Three hundred a year are needed of the wall between a sweeper's roller chamber and the removable hopper behind it. It stands between side plates 500 mm apart, slotted at heights of 60 and 300 mm, under an upper deck at 448 mm above the floor that carries an 18 kg battery. The hopper's mouth, 430 mm wide and from 330 to 406 mm high, must be open to the roller. The hopper is pressed forward against a foam seal round that mouth with some 70 N, and stops on two rubber buffers at 150 mm either side of the centre, 306 high. The roller's axis is 100 mm above the floor. Its worn half shells, 480 mm long and 200 × 100 in section, must come out rearward through the wall. A rubber skirt hangs on the wall's front, fixed at 48 mm high. Litter and dust hit it constantly.

The wall has two openings and still has to prop the upper deck, so I use 4 mm S235 sheet, laser-cut flat. It runs from 36 mm above the floor to the upper deck's underside.

The upper opening matches the hopper's mouth. The lower one is 486 × 160 mm: 3 mm more than a half shell at each end, and 60 mm higher than a shell lying flat, which leaves room to lift it off. It leaves only 7 mm of plate at each side, which is acceptable because the side plates are welded along it and carry the load past. Between the openings stays a band 94 mm high, which takes the hopper's buffers.

Two tabs a side, at 60 and 300 mm, locate the wall. Threads for skirt, buffers and hatch cover are cut directly in the sheet, so no nuts are needed behind it.

CAD program (build123d, mm):

```python
"""Bulkhead."""

from build123d import *

Y = Vector(0, 1, 0)
TAB = 30


def seat(at, out, across=None):
    """Where a screw, nut or panel unit bears; its z points out of the work."""
    return Plane(Vector(at), x_dir=across, z_dir=Vector(out)).location


def out_of(place):
    return Plane(place).z_dir


def flipped(place):
    """The same seat on the other side of the robot."""
    p, n = place.position, out_of(place)
    return seat((-p.X, p.Y, p.Z), (-n.X, n.Y, n.Z))


def both(seats):
    return [*seats, *map(flipped, seats)]


def outline(corners, r=0):
    """A polygon; each corner is (u, v), rounded by r, or (u, v, its own radius)."""
    turn = sum(a[0] * b[1] - b[0] * a[1] for a, b in zip(corners, [*corners[1:], corners[0]]))
    corners = corners if turn > 0 else corners[::-1]
    with BuildSketch() as sketch:
        Polygon(*[c[:2] for c in corners], align=None)
        for c in corners:
            if radius := c[2] if len(c) > 2 else r:
                fillet(sketch.vertices().sort_by_distance((*c[:2], 0))[0], radius)
    return sketch.sketch


def rectangle(u0, u1, v0, v1, r=0):
    return outline([(u0, v0), (u1, v0), (u1, v1), (u0, v1)], r)


def prism(plane, sketch, start, end, mode=Mode.ADD):
    """Extrudes a sketch along a plane's normal, in the piece being built."""
    extrude(plane.offset(start) * sketch, end - start, dir=plane.z_dir, mode=mode)


def pierce(holes, depth, above):
    """Holes of several sizes through one wall: [(seats, diameter), ...]."""
    add([s * Pos(0, 0, -depth) * Solid.make_cylinder(d / 2, depth + above) for seats, d in holes for s in seats], mode=Mode.SUBTRACT)


def plate(plane, sketch, t, holes=()):
    """A flat piece; holes: [(seats, diameter), ...]."""
    with BuildPart() as part:
        prism(plane, sketch, 0, t)
        if holes:
            pierce(holes, 60, 40)
    return part.part


FRONT_VIEW = Plane.XZ  # sketches in (x, z), extruded along -y
PLATE = 4
FRAME_X = 250  # inside of the side plates
FILTER_Z = 448  # underside of the upper deck, which carries the battery
HOPPER_MOUTH = rectangle(-215, 215, 330, 406, 12)  # x, z
SHELL_X = 240
SHEET = 4
BULKHEAD_Y = 689
BULKHEAD_FOOT = 36
BULKHEAD_TABS = (60, 300)
FLAP_T = 3
STRIP_T = 2
REAR_FLAP_Z = 48
FLAP_SCREW_X = (-210, -70, 70, 210)
REAR_FLAP_SCREWS = [seat((x, BULKHEAD_Y - FLAP_T - STRIP_T, REAR_FLAP_Z), -Y) for x in FLAP_SCREW_X]
HATCH, HATCH_T = (SHELL_X + 3, 76, 236), 2  # half width, sill and top of the way to the roller
HATCH_SCREWS = both([seat((150, BULKHEAD_Y + SHEET + HATCH_T, z), Y) for z in (HATCH[1] - 10, HATCH[2] + 10)])
HOPPER_STOPS = both([seat((150, BULKHEAD_Y + SHEET, 306), Y)])


def cross_wall(foot, top, tabs):
    return rectangle(-FRAME_X, FRAME_X, foot, top) + [rectangle(-FRAME_X - PLATE, FRAME_X + PLATE, z - TAB / 2, z + TAB / 2) for z in tabs]


x, z0, z1 = HATCH
shape = cross_wall(BULKHEAD_FOOT, FILTER_Z, BULKHEAD_TABS) - HOPPER_MOUTH - rectangle(-x, x, z0, z1, 8)

result = plate(FRONT_VIEW.offset(-BULKHEAD_Y - SHEET), shape, SHEET, [(REAR_FLAP_SCREWS + HOPPER_STOPS, 4), (HATCH_SCREWS, 5)])
```
